- Wires in an 8 mm braid and a 3 mm air hose pass through the hollow gear of a robot's forearm. This part keeps them off the gear's spinning shaft.
- It turns with the forearm. The shaft round it runs at up to 3,400 rpm.
- Datum: the inner face of the forearm's root wall, measured backward along the axis.
- The wall has an 18 mm hole, 5 mm long, then a relief 22 mm across to 8 mm.
- The shaft and its pulley have a 19 mm bore from 9 to 77.5 mm. Screw heads on the pulley end at 80.5 mm.
- In front of the datum, screw heads leave a circle of 34 mm.
- The bundle twists 190 degrees each way. Its small plugs go through one behind another, so the way should be as wide as it can be.
- It goes in from the front, by hand.
- 1,500 a year.

Everything has to fit between a 19 mm spinning bore and the widest possible way for the plugs. A tube 17 mm outside and 15 mm inside leaves 1 mm of air to the shaft and 1 mm of wall.

Acetal is slippery and doesn't chafe the braid as it twists. Slotted, it also springs enough to snap in, so no screws are needed. A barb 18.6 mm across squeezes through the 18 mm hole and opens in the relief behind the wall. A head, 23 mm across and 2 mm thick, stops the tube at the front. Between them a 17.96 mm seat centres it.

Two crossing saw cuts, 1.5 mm wide, run from the head to 15 mm behind the datum. They leave four fingers that snap in by hand at some 30 N. With a closed ring as its barb, the tube wouldn't go in by hand: squeezing the ring by 0.6 mm, or 3%, takes a push of some 1,000 N. The last 6 mm of the cuts lie inside the spinning bore, but they are too narrow to let the braid or the hose through. The edges of the cuts must be deburred, so that they don't chafe the braid.

The tube ends 87 mm behind the datum, 6.5 mm past the last spinning screw head, so the bundle can't sag onto them. Both mouths are flared, because the bundle bends there.

It is turned from acetal tube, with a centre to steady the thin end, and the cuts are sawn last.

The part in FreeCAD (millimetres):

```python
"""J4 cable liner. z runs forward along the axis, and the datum, the wall's inner face, is at z = 95."""

import FreeCAD as App
import Part
from FreeCAD import Vector

LEAD_IN = 0.5
BARB = 0.6  # across, on the acetal tubes
UNIT_17_OUT_Z = 23


def barbed_tube(d, inside, start, hole, wall, head):
    """Snaps into a hole in a wall (from z, to z), between its barb and its head (across, thick). Both mouths are flared."""
    low, high = wall
    r, bore, barb, rim = d / 2, inside / 2, (hole + BARB) / 2, head[0] / 2
    neck = (hole - 0.04) / 2
    end = high + head[1]

    # The thin start gets smaller chamfers than the head
    mouth = Vector(r - 0.6, 0, start)
    flare_end = Vector(bore, 0, start + 4)
    size = 0.3 * (r - mouth.x)
    flare = (flare_end - mouth).normalize()

    # Up the outside and down the inside
    points = [
        mouth + Vector(size, 0, 0),
        Vector(r - size, 0, start),
        Vector(r, 0, start + size),
        Vector(r, 0, low - 3),
        Vector(barb, 0, low - 0.5),
        Vector(barb, 0, low),
        Vector(neck, 0, low),
        Vector(neck, 0, high),
        Vector(rim - LEAD_IN, 0, high),
        Vector(rim, 0, high + LEAD_IN),
        Vector(rim, 0, end - LEAD_IN),
        Vector(rim - LEAD_IN, 0, end),
        Vector(hole / 2, 0, end),
        Vector(bore, 0, high - 2),
        flare_end,
        mouth + flare * size,
    ]
    profile = Part.Face(Part.makePolygon(points + points[:1]))
    return Part.makeSolid(profile.revolve(Vector(0, 0, 0), Vector(0, 0, 1), 360))


J4_SEAT = 64
ROOT_WALL = 95
LINER_D = 17
LINER_SEAT = 18
J4_OUT_X = J4_SEAT + UNIT_17_OUT_Z
LINER_BARB_X = J4_OUT_X + 3
SLIT_W, SLIT_Z = 1.5, ROOT_WALL - 15  # saw cuts, from the head back to SLIT_Z

part = barbed_tube(LINER_D, LINER_D - 2, 8, LINER_SEAT, (LINER_BARB_X - 0.1, ROOT_WALL), (LINER_SEAT + 5, 2))

# Two crossing saw cuts, deburred, leave four fingers that spring as the barb snaps in
slit_h = ROOT_WALL - SLIT_Z + 5
part = part.cut(Part.makeBox(2 * LINER_D, SLIT_W, slit_h, Vector(-LINER_D, -SLIT_W / 2, SLIT_Z)))
part = part.cut(Part.makeBox(SLIT_W, 2 * LINER_D, slit_h, Vector(-SLIT_W / 2, -LINER_D, SLIT_Z)))

result = part
Part.show(result)
```
